A field robot that has stopped in the mud is pulled out by a shackle on this lug, which sits on a steel plate that faces forward and 25 degrees down. M6 x 16 screws come from behind through 6.5 mm of steel; with the upper screw as datum, the second lies 16 mm further down the plate, and the shackle's pin, up to 14 mm thick between jaws 20 mm apart, lies 18.5 mm down and 35 mm out. The pull is 400 N, level and straight ahead, outdoors in wet soil, and the yearly need is 150.

The pull is modest, so the threads and the shackle set the sizes. I mill the lug from 6061 and tumble it.

It is 18 mm thick, which leaves 1 mm each side in the jaws. A 16 mm hole takes the pin, with 8.5 mm of metal round it, but only 6.5 mm where the straight upper edge cuts across the round. That is still plenty for 400 N.

The pull tips the lug about the upper edge of its root. That root is 44 mm long and starts 17 mm above the upper screw. The moment there is about 18.8 N m, which puts some 450 N on the lower screw, little for an M6. The threads are 12 mm deep and the screws enter 9.5 mm, over one and a half diameters.

The upper edge slopes from the round eye to the root. A 3 mm bead flares each side of the root to 24 mm, and a fine line crosses the nose.

CAD program (CadQuery, mm):

```python
"""Tow lug. x runs down the plate, with the upper screw at x = 50, and y points out of the plate.
CHIN is the plate's outer face in the robot's own axes, in which LUG_EYE is given as y (to the rear) and z (up)."""

from math import cos, radians, sin
import cadquery as cq

NOSE_Y = -349
CHIN_Z = 215
CHIN_TILT = 25
LUG_W = 18
LUG_EYE = (-352, 138)
LUG_R = 16.5
LUG_HOLE = 16
LUG_BEAD = 3
LUG_ROOT, LUG_SCREWS, LUG_THREAD = (33, 77), (50, 66), 12  # root and screws down the plate from x = 0, and depth of the threads
LUG_KNEE_ANGLE, LUG_LINE_R, LUG_LINE_DEPTH = 122, 0.75, 0.3  # a fine line crosses the nose where the round begins
PITCH = {2: 0.4, 3: 0.5, 4: 0.7, 5: 0.8, 6: 1, 8: 1.25}
CHIN = cq.Plane((0, NOSE_Y, CHIN_Z), (1, 0, 0), (0, -cos(radians(CHIN_TILT)), -sin(radians(CHIN_TILT))))


def polar(r, angle):
    return r * cos(radians(angle)), r * sin(radians(angle))


def tap(body, plane, points, d, depth):
    """A blind thread, drilled three pitches deeper."""
    body = body.copyWorkplane(cq.Workplane(plane)).pushPoints(points).hole(d, depth)
    return (
        body.copyWorkplane(cq.Workplane(plane))
        .pushPoints(points)
        .hole(round(d - PITCH[d], 1), depth + 3 * PITCH[d])
    )


def round_the_eye(r, angle):
    """A point of the lug's side, so far from the middle of its eye."""
    eye = CHIN.toLocalCoords(cq.Vector(0, *LUG_EYE))
    u, v = polar(r, angle)
    return -eye.y + u, eye.z + v


LUG_LINE_AT = round_the_eye(LUG_R + LUG_LINE_R - LUG_LINE_DEPTH, LUG_KNEE_ANGLE)


def lug_side():
    """Its root lies on y = 0, with x running down the plate; the eye points to +y."""
    knee, throat = round_the_eye(LUG_R, LUG_KNEE_ANGLE), round_the_eye(LUG_R, -8)
    return (
        cq.Workplane("XY")
        .moveTo(*knee)
        .lineTo(LUG_ROOT[0], 2)
        .lineTo(LUG_ROOT[0], 0)
        .lineTo(LUG_ROOT[1], 0)
        .lineTo(LUG_ROOT[1] + 7, 13)
        .lineTo(*throat)
        .threePointArc(round_the_eye(LUG_R, 60), knee)
        .close()
        .moveTo(*round_the_eye(0, 0))
        .circle(LUG_HOLE / 2)
    )


piece = lug_side().extrude(LUG_W / 2 + LUG_BEAD, both=True)
for s in (-1, 1):  # a bead is left along each side of the root
    side = [(0.5, LUG_W / 2 + LUG_BEAD), (0.5 + LUG_BEAD, LUG_W / 2), (60, LUG_W / 2), (60, LUG_W / 2 + LUG_BEAD)]
    piece = piece.cut(cq.Workplane("YZ").polyline([(y, s * z) for y, z in side]).close().extrude(100, both=True))
piece = piece.cut(cq.Workplane("XY").moveTo(*LUG_LINE_AT).circle(LUG_LINE_R).extrude(LUG_W / 2, both=True))
piece = tap(piece, "XZ", [(s, 0) for s in LUG_SCREWS], 6, LUG_THREAD)

result = piece
```
